- Half-axle that carries and drives one wheel of a small toy.
- Datum: the toy's middle plane, measured outward.
- Inner bearing: through bore 1.65 mm, from 9 to 11.3.
- Two neighbouring gears' teeth sweep to 1.14 mm from the axis, one between 11.7 and 13, the other between 13.3 and 14.6.
- Output gear: bore 1.96, 1.8 long, back at 14.9; pressed on from the inner end.
- Outer bearing: bore 2.6, from 17.4 to 19.5, in a cover.
- Wheel's drive dog: bore 1.96, 3.9 deep, face at 19.6; pressed on from outside.
- Worst loads: 50 N across the axle at 19.2; 6 mN m; at most 13 N outward when the wheel is pulled off.
- Hair and damp indoors. 400,000 a year, two a toy.

At 400,000 a year a stepped pin is cheaper headed than turned, and stainless 304 stands damp and takes a knurl.

The diameters follow what has to pass. The inner end is 1.6 mm, which clears both neighbouring gears' teeth by about 0.3 mm. Next comes a 2 mm knurled seat for the output gear, then a collar, a 2.5 mm journal and a second 2 mm knurled seat for the dog. Gear and dog go on from opposite ends, each over its own knurl only and up to a shoulder, so neither press scrapes the journal.

The 3.4 mm collar is 0.5 mm thick. It bears on the cover when the wheel is pulled off, so the gear's press fit doesn't take that pull.

The 50 N acts 0.75 mm beyond the middle of the outer bearing, so the inner one takes 50 x 0.75 / 7.85 = 4.8 N. The stress is highest at the outer end of the 1.6 mm part: 4.8 x 3.9 / 0.40 = 47 MPa, which is low for this steel.

The part in FreeCAD (millimetres):

```python
"""Axle."""

import FreeCAD as App
import Part
from FreeCAD import Vector

DOG_W = 19.6
AXLE_W, AXLE_END_W = 9.9, 23.4
AXLE_PIVOT_D, AXLE_SEAT_D, AXLE_JOURNAL_D = 1.6, 2, 2.5  # the seats are knurled to 2.08
AXLE_COLLAR_D, AXLE_COLLAR_T = 3.4, 0.5
AXLE_CHAMFER = (0.3, 0.15)  # along, across
OUTPUT_GEAR_W = 14.9
OUTPUT_L = 1.8
AXLE_COLLAR_W = OUTPUT_GEAR_W + OUTPUT_L


def axle_profile():
    """Radius and height, from the inner end. Gear and dog go on from opposite ends, each over its own knurl only and up to a shoulder;
    the journal is wider than the knurls, and the collar bears on the cover when a wheel is pulled off."""
    pivot, seat, journal, collar = (d / 2 for d in (AXLE_PIVOT_D, AXLE_SEAT_D, AXLE_JOURNAL_D, AXLE_COLLAR_D))
    along, across = AXLE_CHAMFER
    corners = [(0, AXLE_W), (pivot - across, AXLE_W), (pivot, AXLE_W + along), (pivot, OUTPUT_GEAR_W - 0.4), (seat, OUTPUT_GEAR_W), (seat, AXLE_COLLAR_W),
               (collar, AXLE_COLLAR_W), (collar, AXLE_COLLAR_W + AXLE_COLLAR_T), (journal, AXLE_COLLAR_W + AXLE_COLLAR_T), (journal, DOG_W), (seat, DOG_W),
               (seat, AXLE_END_W - along), (seat - across, AXLE_END_W), (0, AXLE_END_W)]
    return [(round(r, 3), round(w - AXLE_W, 3)) for r, w in corners]


points = [Vector(r, 0, z) for r, z in axle_profile()]
profile = Part.Face(Part.makePolygon(points + points[:1]))
axle = profile.revolve(Vector(0, 0, 0), Vector(0, 0, 1), 360)

result = axle
Part.show(result)
```
